This plate closes the right track side of a pool robot and props its axles. Coordinates: x forward from midway between the axles, z up from the floor, y out from the centreline.

- Axle pins, 8 mm, ending at y 180: (−138, 59), (138, 59) and roller (−94.5, 123.5). Track tension draws the first two together; about 30 N of it reaches the plate at each.
- It stops wheel hubs (y 175.1) and track guide teeth (y 175).
- Stay inside the track: radius 52 round the axles, 13 round the roller.
- Chassis posts, 10.5 mm, end at y 162: (±76, 52), (±76, 88); 4.2 mm screws.
- Weight, 130 g, outer face y 168.5; 4.2 mm screws at (12, 32.5), (68, 32.5).
- Outer panel, back at y 180.3, edge at radius 49.8 round the axles and 10.8 round the roller: 9.7 mm peg at (−76, 88), upright blade at (76, 88), both 7 long. Hooks 10 wide catch at y 168.5: barbs down at (−72, 19), (0, 19), (72, 19); up at (−65, 118), (0, 111), (72, 103).
- Chlorinated water; 30,000 yearly.

The pins are already fixed in the chassis, so the plate must prop them without fighting them. The rear eye is round and locates it. The front eye is 1.2 mm longer toward the front, so the track's tension still draws the pin against its rear edge. The roller's eye has the same play fore and aft. The screw holes are 5.9 mm for 4.2 mm screws, which leaves the locating to the axles.

I mould it in ASA with a 2.5 mm wall. A rim 1.2 mm thick and a grid of 1.6 mm ribs stiffen the outside, and the ribs end where the panel's back lies. Four cups reach 13.5 mm inward to the chassis posts. Two of them also take the panel's peg and blade.

Six windows let the panel's hooks through to ribs that end at y 168.5. Two bosses, 7 mm long, carry the weight. Along the edge the inner face is flat and leaves the guide teeth 0.5 mm.

The model, in CadQuery:

```python
"""Side plate right. Here x and y are the robot's x and z; z points outward from the plate's inner face, which lies at the robot's y 175.5."""

import math
import cadquery as cq

DRAFT = 0.8
WALL = 2.5
PILOT = {2.9: 2.3, 3.5: 2.8, 4.2: 3.3}  # cored holes for thread-forming screws
CLEAR = {2.9: 3.3, 3.5: 4, 4.2: 4.7}
AXLE_X, AXLE_Z = 138, 59
ROLLER_AT = (-94.5, 123.5)
BAND_R = 52
BAND_ROLLER_R = 13
PIN_D = 8
PIN_SLOT = 1.2
PLATE_Y, PLATE_R, RIM_T, RIM_H = 175.5, 51.5, 1.2, 6
PANEL_Y = 180.3
POSTS = [(x, z) for x in (-76, 76) for z in (52, 88)]  # side plate screws
WEIGHT_AT = (40, 32.5)
WEIGHT_SEAT = 7
WEIGHT_HOLES = (-28, 28)
POST_Y = 162
POST_PLAY = 1.2
PEG_D = 9.6
PANEL_HOOKS = [(-72, 19, -1), (0, 19, -1), (72, 19, -1), (-65, 118, 1), (0, 111, 1), (72, 103, 1)]  # x, z, barb up or down
HOOK_REACH = 7


def polar(centre, r, degrees):
    return (centre[0] + r * math.cos(math.radians(degrees)), centre[1] + r * math.sin(math.radians(degrees)))


REAR_AXLE, FRONT_AXLE = (-AXLE_X, AXLE_Z), (AXLE_X, AXLE_Z)
RIB_T = 1.6


def tan(degrees):
    return math.tan(math.radians(degrees))


def post(d, z0, z1, at=(0, 0), draft=DRAFT):
    """Drafted boss or core pin: diameter d at z0, smaller toward z1."""
    if not draft:
        return cq.Workplane(origin=(*at, z0)).circle(d / 2).extrude(z1 - z0)
    h = abs(z1 - z0)
    cone = cq.Solid.makeCone(d / 2, d / 2 - h * tan(draft), h, cq.Vector(*at, z0), cq.Vector(0, 0, z1 - z0))
    return cq.Workplane(obj=cone)


def rib(at, length, width, z0, z1):
    """Drafted rib centred on at, length by width at z0, smaller toward z1."""
    less = 2 * abs(z1 - z0) * tan(DRAFT)
    return (
        cq.Workplane(origin=(*at, z0))
        .rect(length, width)
        .workplane(offset=z1 - z0)
        .rect(length - less, width - less)
        .loft(ruled=True)
    )


PULLEYS = [(FRONT_AXLE, BAND_R), (ROLLER_AT, BAND_ROLLER_R), (REAR_AXLE, BAND_R)]
LEAVES = [math.degrees(math.atan2(b[1] - a[1], b[0] - a[0]) % math.tau - math.acos((ra - rb) / math.dist(a, b)))
          for (a, ra), (b, rb) in zip(PULLEYS, PULLEYS[1:])] + [270]
WRAPS = list(zip([-90] + LEAVES, LEAVES))  # where the band meets and leaves each pulley


def loop(z, inset):
    """The inside of the band at height z, moved inward by inset."""
    arcs = [[polar(c, r - inset, a) for a in (a0, (a0 + a1) / 2, a1)] for (c, r), (a0, a1) in zip(PULLEYS, WRAPS)]
    start, middle, end = arcs[0]
    outline = cq.Workplane(origin=(0, 0, z)).moveTo(*start).threePointArc(middle, end)
    for start, middle, end in arcs[1:]:
        outline = outline.lineTo(*start).threePointArc(middle, end)
    return outline.close().val()


def band_prism(z0, z1, inset):
    """Drafted body inside the band: full size at z0, smaller toward z1."""
    wires = [loop(z0, inset), loop(z1, inset + abs(z1 - z0) * tan(DRAFT))]
    return cq.Workplane(obj=cq.Solid.makeLoft(wires, True))


PANEL_BACK = PANEL_Y - PLATE_Y
WEIGHT_SCREWS = [(WEIGHT_AT[0] + x, WEIGHT_AT[1]) for x in WEIGHT_HOLES]

# The plate's eyes for the axles: round at the rear, slotted forward for the front wheel, away from the track's pull,
# and slotted both fore and aft for the roller.
PIN_EYES = [(REAR_AXLE, 0), ((AXLE_X + PIN_SLOT / 2, AXLE_Z), PIN_SLOT), (ROLLER_AT, PIN_SLOT)]


def pin_eye(at, slot, z0, z1, margin=0.0, draft=DRAFT):
    """Round or slotted eye, larger than the pin's hole by margin all round at z0, smaller toward z1."""
    d = PIN_D + 0.15 + 2 * margin
    if not slot:
        return post(d, z0, z1, at, draft)
    eye = cq.Workplane(origin=(*at, z0)).slot2D(d + slot, d)
    if not draft:
        return eye.extrude(z1 - z0)
    less = 2 * abs(z1 - z0) * tan(draft)
    return eye.workplane(offset=z1 - z0).slot2D(d + slot - less, d - less).loft(ruled=True)


def make_side_plate_right():
    deep, edge = POST_Y - PLATE_Y, BAND_R - PLATE_R
    plate = band_prism(0, RIM_H, edge).cut(band_prism(RIM_H, WALL, edge + RIM_T))

    # ribs on the outside
    for z in (AXLE_Z - 16, AXLE_Z + 16):
        plate = plate.union(rib((0, z), 2 * (AXLE_X + 44), RIB_T, 1, PANEL_BACK))
    for x in (-AXLE_X, -100, -33, 33, 100, AXLE_X):
        plate = plate.union(rib((x, (11 + 106) / 2), RIB_T, 106 - 11, 1, PANEL_BACK))

    # bosses, and the ribs between the posts
    for at, slot in PIN_EYES:
        plate = plate.union(pin_eye(at, slot, 1, PANEL_BACK, 2.2))
    for at in POSTS:
        plate = plate.union(post(PEG_D + 5.2, 0, deep, at))
    for at in WEIGHT_SCREWS:
        plate = plate.union(post(8.6, 0, -WEIGHT_SEAT, at))
    for x, z in POSTS:
        if x > 0:
            plate = plate.union(rib((0, z), 2 * x, 1.9, 0, deep + 3))
    for x, z, way in PANEL_HOOKS:
        plate = plate.union(rib((x, z + 1.4 * way), 14, 2, 0, -HOOK_REACH))

    # axle holes with a lead-in
    for at, slot in PIN_EYES:
        plate = plate.cut(pin_eye(at, slot, 0, PANEL_BACK, draft=0))
        plate = plate.cut(pin_eye(at, slot, 0, 0.7, 0.4, 35))

    # peg sockets, screw holes and hook windows
    for at in POSTS:
        plate = plate.cut(post(PEG_D + 0.3, WALL, deep + WALL, at))
        plate = plate.cut(post(CLEAR[4.2] + POST_PLAY, deep, deep + WALL, at, 0))
    for at in WEIGHT_SCREWS:
        plate = plate.cut(post(PILOT[4.2] + 0.15, -WEIGHT_SEAT, WALL, at, 0.55))
    for x, z, way in PANEL_HOOKS:
        plate = plate.cut(cq.Workplane(origin=(x, z - 1.3 * way, 0)).rect(11, 3.4).extrude(WALL))
    return plate


result = make_side_plate_right()
```
